Fixed body of a rotary indexing table; it carries the turning table and, below that, a cam running in oil. Datum: underside z 0 and the table's axis; x runs along the cam shaft.
- Table thrust bearing 160/200: seat at z 114. Rim seal 200/212 above it.
- Fixed centre: bearing bore 70, 25 long, top at z 130; flange above with 44 mm spigot and eight M6 on 55.
- Clear 35 mm cable bore, with a way out above the mounting plate.
- Cam 85 across, 80 long, axis at y −66, z 60. Its bearings, 47 outside, fill x ±84 to ±99; caps and gearbox adapter bolt to sides at x ±114.5.
- Table hub, radius 80, and its rollers reach down to z 88.8.
- Loads: 12,000 N down; 8,000 N sideways at z 400; 6,200 N along the shaft.
- Four M10 screws down into the mounting plate, or into a side face at y −150.
- Under 10 kg; 400 a year.

The shape is hollow, with a post inside, and the volume is 400 a year, so I sand cast it in A356, heat treated to T6. Iron would weigh 2.7 times as much and break the 10 kg limit.

Two cores form the cam chamber and a dry room. Both open to the base, so the cores have firm prints and the cam can enter there. The cam case and the base flange have 1° of draft outside. The drum's waist is trapped between the rim and the base flange, so it needs outside cores as well.

The chamber's radius is 44.5 mm, 2 mm clear of the cam. That leaves 4.0 mm of wall to the cable bore.

Tilt pulls on the centre post. A 16 mm floor, two 10 mm ribs and a 14 mm cross wall tie it to the outside; I estimate about 57 MPa at its root, to be tested. A 28 × 35 mm duct leads the cables out.

The 47 mm bearing bore runs straight through both sides, so the two seats can be honed in line.

The part in CadQuery (millimetres):

```python
"""Housing."""

import cadquery as cq
from math import cos, hypot, radians, sin, tan

HEIGHT, AXIS_H, BORE = 150, 150, 35
SEAT = 0.02
CAM_Y, CAM_Z = -66, 60
THRUST = (160, 200, 7)
RADIAL = (70, 95, 25)
TAPER = (25, 47, 15)
RIM_SEAL = (200, 212, 7)
LEAD_IN = 1.2
TABLE_D = 220
DOWEL_D = 10
FLANGE_R = 27.5
SEAT_Z = 114
COLUMN_Z = 130
SPIGOT_D = 44
SPIGOT_L = 4
SHOULDER_Z = COLUMN_Z - RADIAL[2] - 0.2
BASE_W, BASE_TOP, BASE_T, BASE_CORNER, MOUNT_D, SPOT_FACE = 200, 96, 15, 15, 11, 2
RIM_R, RIM_Z, RIM_T, EAR_Y, COLLAR_Z, DECK_Z = 130, 120, 16, -15, 129.5, 115
PAD_X, PAD_Y, WALL_Y, FOOT_W, RELIEF_L, RELIEF_DEPTH = 114.5, -110, -125, 24, 60, 7
PAD_BASE_Y, CASE_Y, DRUM_R, DRAFT, RIM_DRAFT, FILLET, ROOT = -129, -3, 90, 1, 0.4, 5, 3
CHAMBER_X, CHAMBER_R, CHAMBER_CORNER, CHANNEL_R, CHANNEL_Z, CHANNEL_CORNER, COLUMN_R = 86, 44.5, 20, 82, 88, 4, 40
WALL, FLOOR, CROSS_WALL, STEM_R, RIB_T, RIB_AT, DUCT_W, DUCT_H = 10, 16, 14, 29, 10, (50, 130), 28, 35
LID_X = 99
LID_Y = (-124, -7)
LID_CORNER = 10
LID_RECESS = 5.5
PLATE_W = 100
PLATE_H = 36
PLATE_Z = 90
PLATE_Y = -123
RIVET_D = 2
RIVET_L = 5
THRUST_POCKET, RIM_SEAL_Z = THRUST[1] + 1, COLLAR_Z - RIM_SEAL[2]
CAP_D = 77
CAP_T = 8
CAP_R = 32
ADAPTER_R = 50
ADAPTER_AT = 60
BRACKET_Y = -24
BRACKET_PITCH = 20
SCREWS = {4: (0.7, 4.5, 7, 8), 5: (0.8, 5.5, 8.5, 10), 6: (1, 6.6, 10, 11), 8: (1.25, 9, 13, 15), 10: (1.5, 11, 16, 18)}


def circle_of(radius, count, start=0):
    return [(radius * cos(radians(start + 360 * k / count)), radius * sin(radians(start + 360 * k / count))) for k in range(count)]


def chamfered(points):
    """The corners (r, z) of a turned outline; a third number is the chamfer at that corner."""
    out = []
    for before, (r, z, *size), after in zip(points[-1:] + points, points, points[1:] + points[:1]):
        for u, v, *_ in (before, after) if size else ():
            share = size[0] / hypot(u - r, v - z)
            out.append((r + (u - r) * share, z + (v - z) * share))
        out += [] if size else [(r, z)]
    return out


def holes(body, plane, places, d, depth, mouth=0):
    return body.cut(cq.Workplane(plane).workplane(offset=mouth).pushPoints(places).circle(d / 2).extrude(-depth))


def threads(body, plane, places, size, depth, mouth):
    """Blind threads, drilled three pitches deeper."""
    pitch = SCREWS[size][0]
    body = holes(body, plane, places, size, depth, mouth)
    return holes(body, plane, places, size - pitch, depth + 3 * pitch, mouth)


FLANGE_HOLES = circle_of(FLANGE_R, 8, 22.5)
CAP_HOLES = circle_of(CAP_R, 4, 45)
ADAPTER_HOLES = circle_of(ADAPTER_R, 4, ADAPTER_AT)
MOUNT_HOLES, BASE_DOWEL = [(-85, 81), (85, 81), (-58, -138), (58, -138)], [(0, -138)]
RIM_HOLES = [(x, y) for x, y in circle_of(124, 12) if y > WALL_Y + 2]
EAR_HOLES = [(x, y) for x in (-116, 116) for y in (0, 10)]
FOOT_HOLES, STRIP_HOLES = [(x, z) for x in (-88, 88) for z in (14, 101)], [(-35, BASE_T / 2), (35, BASE_T / 2)]
PLATE_HOLES = [(x, z) for x in (4 - PLATE_W / 2, PLATE_W / 2 - 4) for z in (4 - PLATE_H / 2, PLATE_H / 2 - 4)]
LID_HOLES = [(x, y) for x in (-90, -56, -21, 21, 56, 90) for y in (-117, -14.5)] + [(x, CAM_Y + y) for x in (-92.5, 92.5) for y in (-20, 20)]
PORTS = [(-39, 28), (10, -45), (-46, -5), (39, -45)]
BRACKET_HOLES = [(BRACKET_Y - CAM_Y, way * BRACKET_PITCH / 2) for way in (-1, 1)]
SIDES = {"base": cq.Plane((0, 0, 0), (-1, 0, 0), (0, 0, -1)), "top": cq.Plane.XY(), "feet": cq.Plane((0, -AXIS_H, 0), (1, 0, 0), (0, -1, 0)),
         "right": cq.Plane((PAD_X, CAM_Y, CAM_Z), (0, 1, 0), (1, 0, 0)), "left": cq.Plane((-PAD_X, CAM_Y, CAM_Z), (0, -1, 0), (-1, 0, 0))}
HOUSING_THREADS = {
    "base": [(LID_HOLES, -LID_RECESS, 4, 11, "base cover")],
    "top": [(FLANGE_HOLES, COLUMN_Z, 6, 18, "centring flange"), (RIM_HOLES, RIM_Z, 4, 8, "guard"), (EAR_HOLES, RIM_Z, 5, 9, "switches")],
    "feet": [(FOOT_HOLES, 0, 10, 18, "feet"), (STRIP_HOLES, 0, 6, 10, "stop strip")],
    "right": [(CAP_HOLES, -CAP_T, 5, 12, "bearing cap"), (BRACKET_HOLES, 0, 4, 11, "sensor bracket")],
    "left": [(CAP_HOLES, -CAP_T, 5, 12, "bearing cap"), (ADAPTER_HOLES, 0, 6, 16, "adapter")]}
PLUG_D = 10
PLUG_TAP = 10
PLUG_PITCH = 1


def case_outline(z):
    """Cam case and feet at height z; the draft widens them towards the base."""
    grow = (DECK_Z - z) * tan(radians(DRAFT))
    x, back, front = BASE_W / 2 + grow, CASE_Y + grow, -AXIS_H - grow
    foot_x, wall, r = BASE_W / 2 - FOOT_W - grow, WALL_Y - grow, FILLET - grow
    return (
        cq.Workplane(origin=(0, 0, z))
        .moveTo(x, back).lineTo(-x, back).lineTo(-x, front).lineTo(-foot_x, front)
        .lineTo(-foot_x, wall - r).tangentArcPoint((r, r))
        .lineTo(foot_x - r, wall).tangentArcPoint((r, -r))
        .lineTo(foot_x, front).lineTo(x, front).close().val()
    )


def housing_outside():
    """The outside as cast, but without the stock on the machined faces."""
    rim_low = RIM_Z - RIM_T
    drum = (
        cq.Workplane("XZ")
        .moveTo(0, 0).lineTo(DRUM_R + FILLET + 0.5, 0).lineTo(DRUM_R + FILLET + 0.5, BASE_T)
        .lineTo(DRUM_R + FILLET, BASE_T).tangentArcPoint((-FILLET, FILLET))
        .lineTo(DRUM_R, rim_low - FILLET).tangentArcPoint((FILLET, FILLET))
        .lineTo(RIM_R, rim_low).lineTo(RIM_R - RIM_DRAFT, RIM_Z).lineTo(TABLE_D / 2, RIM_Z)
        .lineTo(TABLE_D / 2, COLLAR_Z).lineTo(0, COLLAR_Z).close()
        .revolve(360, (0, 0, 0), (0, 1, 0))
    )
    # the rim ends in two ears behind the side pads
    far_x, far_y = 3 * RIM_R / 2, EAR_Y - RIM_R
    around = (
        cq.Workplane(origin=(0, 0, rim_low))
        .polyline([(-far_x, EAR_Y), (-far_x, far_y), (far_x, far_y), (far_x, EAR_Y),
                   (PAD_X, EAR_Y), (PAD_X, WALL_Y), (-PAD_X, WALL_Y), (-PAD_X, EAR_Y)])
        .close().extrude(2 * RIM_T)
    )
    flange = (
        cq.Workplane()
        .moveTo(-BASE_W / 2, -AXIS_H - 0.5).lineTo(BASE_W / 2, -AXIS_H - 0.5)
        .lineTo(BASE_W / 2, BASE_TOP - BASE_CORNER).tangentArcPoint((-BASE_CORNER, BASE_CORNER))
        .lineTo(BASE_CORNER - BASE_W / 2, BASE_TOP).tangentArcPoint((-BASE_CORNER, -BASE_CORNER))
        .close().extrude(BASE_T, taper=DRAFT)
    )
    # cam case and feet
    case = cq.Workplane(obj=cq.Solid.makeLoft([case_outline(DECK_Z), case_outline(0)], True))
    # side pads
    pads = (
        cq.Workplane("YZ")
        .polyline([(PAD_BASE_Y, 0), (EAR_Y, 0), (EAR_Y, DECK_Z), (PAD_Y, DECK_Z)])
        .close().extrude(PAD_X, both=True)
    )
    body = drum.cut(around).union(flange).union(case).union(pads)

    # middles of the long inner corners
    slope = tan(radians(DRAFT))
    corners = [(0, WALL_Y - (DECK_Z - BASE_T) * slope, BASE_T)]  # between the feet
    for way in (-1, 1):
        corners += [
            (way * 79, -98, DECK_Z),  # rim on the deck
            (way * (BASE_W / 2 + DECK_Z / 2 * slope), (PAD_BASE_Y + PAD_Y) / 2, DECK_Z / 2),  # front of the pad
            (way * (BASE_W / 2 + (DECK_Z - rim_low / 2) * slope), EAR_Y, rim_low / 2),  # back of the pad
            (way * DRUM_R, CASE_Y + 1, (BASE_T + rim_low) / 2),  # case on the drum
        ]
    edges = [body.edges(cq.selectors.NearestToPointSelector(corner)).val() for corner in corners]
    return body.newObject(edges).fillet(ROOT)


def housing_rooms():
    """The cam chamber, and the dry room with its cable duct; both are open to the base. Two ribs and the cross wall tie the column to the drum."""
    chamber = (
        cq.Workplane("YZ")
        .moveTo(CAM_Y - CHAMBER_R, 0)
        .lineTo(CAM_Y - CHAMBER_R, CAM_Z + CHAMBER_R - CHAMBER_CORNER).tangentArcPoint((CHAMBER_CORNER, CHAMBER_CORNER))
        .lineTo(CAM_Y, CAM_Z + CHAMBER_R).tangentArcPoint((CHAMBER_R, -CHAMBER_R))
        .lineTo(CAM_Y + CHAMBER_R, 0).close()
        .extrude(CHAMBER_X, both=True)
        .faces("<X or >X").edges("not <Z").fillet(FILLET)
    )
    dry_r, dry_y, dry_h = DRUM_R - WALL, CAM_Y + CHAMBER_R + CROSS_WALL, CHANNEL_Z - FLOOR
    outer_x, inner_x = (dry_r**2 - dry_y**2) ** 0.5, (STEM_R**2 - dry_y**2) ** 0.5
    dry = (
        cq.Workplane()
        .moveTo(outer_x, dry_y).threePointArc((0, dry_r), (-outer_x, dry_y))
        .lineTo(-inner_x, dry_y).threePointArc((0, STEM_R), (inner_x, dry_y))
        .close().extrude(dry_h)
    )
    for angle in RIB_AT:
        rib = cq.Workplane().box(DRUM_R, RIB_T, dry_h, centered=(False, True, False))
        dry = dry.cut(rib.rotate((0, 0, 0), (0, 0, 1), angle))
    dry = dry.edges("|Z").fillet(FILLET + 1).faces(">Z").edges().fillet(FILLET)
    duct = (
        cq.Workplane()
        .box(DUCT_W, BASE_TOP + WALL, DUCT_H, centered=(True, False, False))
        .edges("|Y and >Z").fillet(2 * FILLET)
    )
    return chamber.union(dry).union(duct)


TOP_CUT = [(0, -1), (BORE / 2, -1), (BORE / 2, COLUMN_Z - SPIGOT_L - 1), (SPIGOT_D / 2, COLUMN_Z - SPIGOT_L - 1), (SPIGOT_D / 2, COLUMN_Z),
           ((RADIAL[0] + SEAT) / 2, COLUMN_Z, 0.3), ((RADIAL[0] + SEAT) / 2, SHOULDER_Z), (COLUMN_R, SHOULDER_Z), (COLUMN_R, CHANNEL_Z), (CHANNEL_R, CHANNEL_Z),
           (CHANNEL_R, SEAT_Z), (THRUST_POCKET / 2, SEAT_Z), (THRUST_POCKET / 2, RIM_SEAL_Z), (RIM_SEAL[1] / 2, RIM_SEAL_Z), (RIM_SEAL[1] / 2, HEIGHT), (0, HEIGHT)]
RELIEF_R = RELIEF_L**2 / (8 * RELIEF_DEPTH) + RELIEF_DEPTH / 2
RELIEF_AT = (-AXIS_H + RELIEF_DEPTH - RELIEF_R, DECK_Z / 2)


def lid_outline(play=0):
    return (
        cq.Sketch()
        .rect(2 * (LID_X + play), LID_Y[1] - LID_Y[0] + 2 * play)
        .vertices().fillet(LID_CORNER + play)
    )


column = cq.Workplane(origin=(0, 0, COLLAR_Z)).circle(COLUMN_R).extrude(COLUMN_Z - COLLAR_Z)
housing = housing_outside().union(column).cut(housing_rooms())

turned = chamfered(TOP_CUT)
seats = (
    cq.Sketch()
    .polygon(turned + turned[:1])
    .vertices(cq.selectors.BoxSelector((0, CHANNEL_Z - 1, -1), (DRUM_R, CHANNEL_Z + 1, 1)))
    .fillet(CHANNEL_CORNER)
)
housing = housing.cut(cq.Workplane("XZ").placeSketch(seats).revolve(360, (0, 0, 0), (0, 1, 0)))

housing = housing.cut(cq.Workplane(SIDES["feet"]).rect(3 * RIM_R, 3 * RIM_R).extrude(WALL))
housing = housing.cut(cq.Workplane("YZ").center(*RELIEF_AT).circle(RELIEF_R).extrude(PAD_X, both=True))

# flat for the rating plate
plate_plane = cq.Plane((0, PLATE_Y, 0), (1, 0, 0), (0, -1, 0))
flat = (
    cq.Workplane(plate_plane)
    .center(0, PLATE_Z - PLATE_H / 2 - 4 + RIM_Z / 2)
    .rect(PLATE_W + 12, RIM_Z).extrude(WALL)
    .edges("|Y").fillet(10)
)
housing = housing.cut(flat)
housing = holes(housing, plate_plane, [(x, PLATE_Z + z) for x, z in PLATE_HOLES], RIVET_D, RIVET_L + 1)

housing = housing.cut(cq.Workplane(origin=(0, sum(LID_Y) / 2, 0)).placeSketch(lid_outline(0.5)).extrude(LID_RECESS))
housing = holes(housing, SIDES["base"], MOUNT_HOLES, MOUNT_D, BASE_T)
housing = holes(housing, SIDES["top"], MOUNT_HOLES[2:], SCREWS[10][3], DECK_Z - BASE_T + SPOT_FACE, DECK_Z)
housing = holes(housing, SIDES["base"], BASE_DOWEL, DOWEL_D, BASE_T)
housing = holes(housing, SIDES["right"], [(0, 0)], TAPER[1], 2 * PAD_X)
housing = holes(housing, SIDES["right"], PORTS, PLUG_D, PLUG_TAP)
housing = holes(housing, SIDES["right"], PORTS, PLUG_D - PLUG_PITCH, PAD_X - CHAMBER_X + FILLET)
for side, way in (("right", 1), ("left", -1)):
    housing = holes(housing, SIDES[side], [(0, 0)], CAP_D + 0.5, CAP_T)
    # lead-in for the cap's O-ring
    lead_in = cq.Solid.makeCone(TAPER[1] / 2 + LEAD_IN * tan(radians(30)), TAPER[1] / 2, LEAD_IN,
                                cq.Vector(way * (PAD_X - CAP_T), CAM_Y, CAM_Z), cq.Vector(-way, 0, 0))
    housing = housing.cut(cq.Workplane(obj=lead_in))
for side, rows in HOUSING_THREADS.items():
    for places, mouth, size, depth, _ in rows:
        housing = threads(housing, SIDES[side], places, size, depth, mouth)

result = housing
```
